Two of the drone's four rotors turn clockwise seen from above, and each carries two of these blades. A pair should lift 0.45 N at 7,700 rpm and 0.76 N at 10,000 rpm. The motor gives 5 mN m continuously and 7.5 mN m at its peak.

Each blade swings freely on a post of the motor's bell, 3 mm in diameter and 4.2 mm high, under a screw head 4.4 mm across. The two posts stand 5.3 mm either side of the rotor's axis. Spin throws the blades out; for packing, both are turned by hand to lie along the arm, close above each other. The next rotor's axis is 160 mm away, and the two must not overlap.

Blades will hit walls, furniture and fingers, and customers replace them with a screwdriver. 400,000 a year.

Nylon bends in a knock where a stiffer, more brittle plastic would snap, and it moulds well in thin sections.

The blade reaches 56 mm from its pivot, 61.3 mm from the rotor's axis, which leaves 37 mm between neighbouring rotors. The chord grows to 14.4 mm about a third of the way out and narrows to 6 mm at the tip. Pitch is a shallow 12 degrees or so: steeper blades would stand higher and could not lie close together when stowed. Lift and torque are calculated and still need a thrust stand.

The hub is 4.0 mm high on a 4.2 mm post, and its bore 3.2 mm on 3 mm, so the tightened screw leaves the blade free.

The other two rotors take this blade's mirror image, which fits the same posts and screws. On plain blades nothing would tell the two apart, and a blade of the wrong hand pushes down instead of up, so the drone would tip over at take-off. The upper face therefore has the letters CW, 3 mm high and sunk 0.2 mm, about 15 mm from the pivot, where the blade is some 1.1 mm thick and keeps 0.9 mm under them. Their walls stand along the hub's axis, the way the mould opens, so they release although the face slopes. The posts still take either hand: the customer has to match the letters on the blade that comes off. The mirrored blade's designer is asked for CCW in the same place, height and depth.

A blade weighs about 0.6 g with its centre some 29 mm out from the rotor's axis. At 10,000 rpm it pulls with 0.0006 x 1,047² x 0.029 = 19 N. Over about 5 mm² at the neck that is 4 MPa. Thickness falls from 1.4 mm at the root to 0.8 mm at the tip.

CAD program (CadQuery, mm):

```python
"""Blade CW."""

import math
import cadquery as cq

END_PLAY = 0.1
BLADE_POST_D = 3
BLADE_POST_H = 4.2
HUB_OUT, HUB_H, HUB_CHAMFER = 5.2, BLADE_POST_H - 2 * END_PLAY, 0.2
BLADE_ROWS = [(1.7, 1.6, -1.6, 2.2, 2.2, 1.4), (4.5, 3, -2.9, 2.9, 2.1, 1.4), (8, 4.2, -5.4, 3.5, 1.5, 1.2), (13, 4.8, -8.6, 3.8, 0.8, 1.1), (20, 5, -9.4, 3.8, 0.6, 1),
              (30, 4.7, -8.4, 3.6, 0.7, 1), (41, 4, -6.7, 3.3, 1, 0.9), (50, 3.2, -4.9, 3, 1.3, 0.8), (56, 2.6, -3.5, 2.8, 1.6, 0.8)]
BLADE_BACK = 0.85  # share of the thickness above the chord
MARK_AT, MARK_DEEP = (15, 2), 0.2  # middle and depth of the sunk letters CW
MARK_C = (1.5, 1)  # outer and inner radius of the C
MARK_W = [(-1.85, 1.5), (-1.05, -1.5), (-0.55, -1.5), (0, 0.5625), (0.55, -1.5), (1.05, -1.5), (1.85, 1.5),
          (1.35, 1.5), (0.8, -0.5625), (0.25, 1.5), (-0.25, 1.5), (-0.8, -0.5625), (-1.35, 1.5)]  # outline of the W


def even(rows, count):
    """Rows at even steps, on curves through the given rows that never overshoot them."""
    rates = [[(v - u) / (b[0] - a[0]) for u, v in zip(a, b)] for a, b in zip(rows, rows[1:])]
    slopes = [rates[0], *([2 * p * q / (p + q) if p * q > 0 else 0 for p, q in zip(a, b)] for a, b in zip(rates, rates[1:])), rates[-1]]
    out = []
    for i in range(count):
        s = rows[0][0] + (rows[-1][0] - rows[0][0]) * i / (count - 1)
        k = max(j for j in range(len(rows) - 1) if rows[j][0] <= s)
        h = rows[k + 1][0] - rows[k][0]
        t = (s - rows[k][0]) / h
        out.append([(1 + 2 * t) * (1 - t) ** 2 * a + t * (1 - t) ** 2 * h * p + t * t * (3 - 2 * t) * b + t * t * (t - 1) * h * q for a, b, p, q in zip(rows[k], rows[k + 1], slopes[k], slopes[k + 1])])
    return out


def blade_rows():
    return even(BLADE_ROWS, 22)


def aerofoil(x, lead, trail, z_lead, z_trail, thick):
    """A cambered section whose edges are rounded and lie on its chord."""
    edges = []
    for share in (BLADE_BACK, BLADE_BACK - 1):
        points = []
        for k in range(9):
            t = (1 - math.cos(math.pi * k / 8)) / 2
            points.append(cq.Vector(x, lead + (trail - lead) * t, z_lead + (z_trail - z_lead) * t + share * thick * math.sin(math.pi * k / 8) ** 0.75 * (1.1 - 0.2 * t)))
        ways = [cq.Vector(0, -0.1, math.copysign(1, share)) * (thick / 3), cq.Vector(0, -0.1, -math.copysign(1, share)) * (thick / 3)]
        edges.append(cq.Edge.makeSpline(points, tangents=ways, parameters=list(range(9)), scale=False))
    return cq.Wire.assembleEdges(edges)


def make_blade_ccw():
    """Points along +x from its pivot, with the leading edge toward +y."""
    hub = cq.Workplane("XY").circle(HUB_OUT / 2).extrude(HUB_H).edges("%CIRCLE").chamfer(HUB_CHAMFER)
    wing = cq.Solid.makeLoft([aerofoil(*row) for row in blade_rows()])
    bore = cq.Workplane("XY").circle(BLADE_POST_D / 2 + 0.1).extrude(2 * HUB_H, both=True)
    return hub.union(cq.Workplane(obj=wing)).cut(bore)


def make_blade_cw():
    """The mirror image, with its hand sunk into the upper face. The letters' floor follows that face."""
    plain = make_blade_ccw().mirror("XZ")
    mark = cq.Workplane("XY", origin=(*MARK_AT, 0))
    opening = mark.center(-1, 0).rect(1.1, 1.5).extrude(2 * HUB_H)  # opens the C
    letter_c = mark.center(-2.05, 0).circle(MARK_C[0]).circle(MARK_C[1]).extrude(2 * HUB_H).cut(opening)
    letter_w = cq.Workplane("XY", origin=(MARK_AT[0] + 1.7, MARK_AT[1], 0)).polyline(MARK_W).close().extrude(2 * HUB_H)
    floor = plain.translate((0, 0, -MARK_DEEP))
    return plain.cut(letter_c.cut(floor)).cut(letter_w.cut(floor))


result = make_blade_cw()
```
